- The part carries the windings and the magnetic flux of a two-pole, 115 V, 60 Hz capacitor-run motor in a submersible pump.
- Datum: the motor's axis and the core's rear face.
- Rotor: 61.3 mm in diameter and 28 mm long, level with the core. The air gap is to be 0.35 mm.
- Shell: a steel seat 122.6 mm in bore and 28 mm long. Behind it a stop of 121 mm bore meets the rear face. The core must hold there without turning.
- Windings: main and auxiliary, each in two opposite belts 90° wide. Enamelled wire up to 0.75 mm is laid in from the bore, over film liners, and held by film wedges.
- Four M4 through bolts pass the core on a 113 mm circle, at 45°, 135°, 225° and 315°.
- It runs dry. A cut-out limits the windings to 130 °C.
- Quantity: 4,000 a year.

Alternating flux would heat solid iron, so the core is a stack of 56 interlocked stampings in 0.5 mm M400-50A. Bore and outside are ground after stacking, because the air gap is only 0.35 mm.

- **24 slots:** six for each of the four winding belts.
- **Teeth:** parallel, 3.8 mm wide, so the flux density stays even along them. The slots widen outward from 4.7 to 8.7 mm and give the copper the rest.
- **Back iron:** 13.8 mm behind the slots. With two poles, half of each pole's flux turns through it, equal to 6 × 3.8 × 2/π = 14.5 mm of fully loaded tooth. Back and teeth are therefore worked about equally hard, except beside the four 4.5 mm bolt holes.
- **Slot mouths:** 2.2 mm lets the wire in and leaves most of the bore as iron.
- **Outside:** 122.7 mm gives a press fit of 0.1 mm in the shell.

The model, in CadQuery:

```python
"""Stator core."""

import math
import cadquery as cq

M4_CLEAR = 4.5
STATOR_SEAT = 122.6
BOLT_CIRCLE = 113
CORE_L = 28
STATOR_BORE = 62
STATOR_D = STATOR_SEAT + 0.1
SLOTS, TOOTH_W, SLOT_IN, SLOT_OUT, SLOT_CORNER, SLOT_MOUTH = 24, 3.8, 32.5, 47.5, 2, 2.2


def slot_half_width(r):
    half = math.pi / SLOTS
    return r * math.tan(half) - TOOTH_W / 2 / math.cos(half)


def slot():
    """A stator slot between parallel teeth, on the x axis, with its mouth to the bore."""
    near, far = slot_half_width(SLOT_IN), slot_half_width(SLOT_OUT)
    mouth_in, mouth = STATOR_BORE / 2 - 2, SLOT_MOUTH / 2
    return (
        cq.Workplane("XY")
        .polyline([
            (mouth_in, -mouth), (SLOT_IN, -mouth), (SLOT_IN, -near), (SLOT_OUT, -far),
            (SLOT_OUT, far), (SLOT_IN, near), (SLOT_IN, mouth), (mouth_in, mouth),
        ])
        .close()
        .extrude(CORE_L)
        .edges("|Z and >X")
        .fillet(SLOT_CORNER)
    )


shape = slot().val()
slots = (
    cq.Workplane("XY")
    .polarArray(0, 0, 360, SLOTS)
    .eachpoint(lambda loc: shape.moved(loc))
)

core = (
    cq.Workplane("XY")
    .circle(STATOR_D / 2)
    .circle(STATOR_BORE / 2)
    .polarArray(BOLT_CIRCLE / 2, 45, 360, 4)
    .circle(M4_CLEAR / 2)
    .extrude(CORE_L)
    .cut(slots)
)

result = core
```
